Dirt must be kept out of the front of a steel joint sleeve where a trunking end slides in; the live parts have their own water seals. Taking the trunking's front face and mid-height as datum, that end has flat sides 39.8 mm above and below, and the sleeve's 0.8 mm cover has a groove, 4 mm wide at its bottom, that lies 2 mm in front of the face and 2.2 mm outside the sides. Three slots, each 3 mm wide, go through the groove's front: 7 mm long at mid-height and 5.5 mm long 34 mm above and below. Under the groove, 30 mm above and below mid-height, the trunking's front face has a notch 5.2 mm wide; a plastic rivet head 4.6 mm across sits in it, 0.2 mm below the face. The trunking slides across the seal, which must stay put without glue; 6,000 a year are required.

A U-shaped strip of EPDM follows the groove round the front and down both sides. It stands up to weather and sliding, and compression moulding is cheap for so simple a shape.

The strip is 4 mm wide. It is 2.35 mm thick at the front, where 2.0 mm is free, and 2.55 mm at the sides, where 2.2 mm is free. That is a squeeze of 0.35 mm, about 15%: enough to touch the face and the rivet heads without adding much to the push. Beside each head a gap of 0.3 mm stays open under the strip: fine dust can pass there, coarser dirt can't. As drawn, then, the strip doesn't keep all dirt out. Each notch must be filled round its rivet head with neutral-cure silicone sealant, wiped flush with the face and left to cure before the trunking slides in.

Chamfers of 1.5 mm on both edges of the sealing face let the trunking ride onto it instead of rolling it out of the groove.

Three nubs button through the cover's slots. Their heads are 0.4 mm larger all round and 0.8 mm thick, so they pull through by hand and then hold. The mould parts at the ends of the legs, which keeps flash off the sealing face.

CAD program (build123d, mm):

```python
"""Cover seal. A dust lip on the earth strap, the outer skin of the trunking end. The live parts have their own water seals.

The front is towards -y: the trunking's front face lies at y = -19, and its mid-height at z = 0.
"""

from build123d import *

DEPTH = 27.5
BACK = 9.5
WEB = BACK - DEPTH
SHOULDER = 38.5
SHEET = 0.8
PLAY = 0.3
STRAP_T = 1
COVER_WEB = WEB - STRAP_T
COVER_SHOULDER = 40.5
BEAD_H = 2
BEAD_SIDE = 1.5
PRESS_R = 2.4
NUBS, NUB_W, NUB_H, NUB_BARB = [(-34, 5.5), (0, 7), (34, 5.5)], 3, 0.8, 0.4
SEAL_W, SEAL_END, SEAL_SQUEEZE, SEAL_LEAD = 4, -12, 0.35, 1.5


def across(x):
    """The plane (y, z) at x; it faces right."""
    return Plane.YZ.offset(x)


def upright(y):
    """The plane (x, z) at y; it faces the front."""
    return Plane.XZ.offset(-y)


def both_sides(half):
    return [(u, -v) for u, v in reversed(half)] + half


STRAP_Z = SHOULDER + PLAY + STRAP_T / 2

crest, lip_y, lip_z = COVER_WEB - BEAD_H, COVER_WEB + SEAL_SQUEEZE, STRAP_Z + STRAP_T / 2 - SEAL_SQUEEZE
with BuildPart() as seal:
    with BuildSketch(across(0)) as section:
        Polygon(both_sides([(crest, COVER_SHOULDER + BEAD_SIDE), (SEAL_END, COVER_SHOULDER + BEAD_SIDE)]), align=None)
        Polygon(both_sides([(lip_y, lip_z), (SEAL_END, lip_z)]), align=None, mode=Mode.SUBTRACT)
        fillet([v for v in section.vertices() if v.X < WEB], PRESS_R)
    extrude(amount=SEAL_W / 2, both=True)
    flanks = seal.faces().filter_by(Plane.YZ).edges().filter_by_position(Axis.Y, lip_y - PLAY, SEAL_END - PLAY)
    chamfer(flanks.filter_by_position(Axis.Z, -lip_z - PLAY, lip_z + PLAY), SEAL_LEAD)
    for y, height, barb in [(crest, SHEET, 0), (crest - SHEET, NUB_H, NUB_BARB)]:  # nubs button through the cover
        with BuildSketch(upright(y)):
            for z, length in NUBS:
                with Locations((0, z)):
                    SlotOverall(length + 2 * barb, NUB_W + 2 * barb, rotation=90)
        extrude(amount=height)

result = seal.part
```
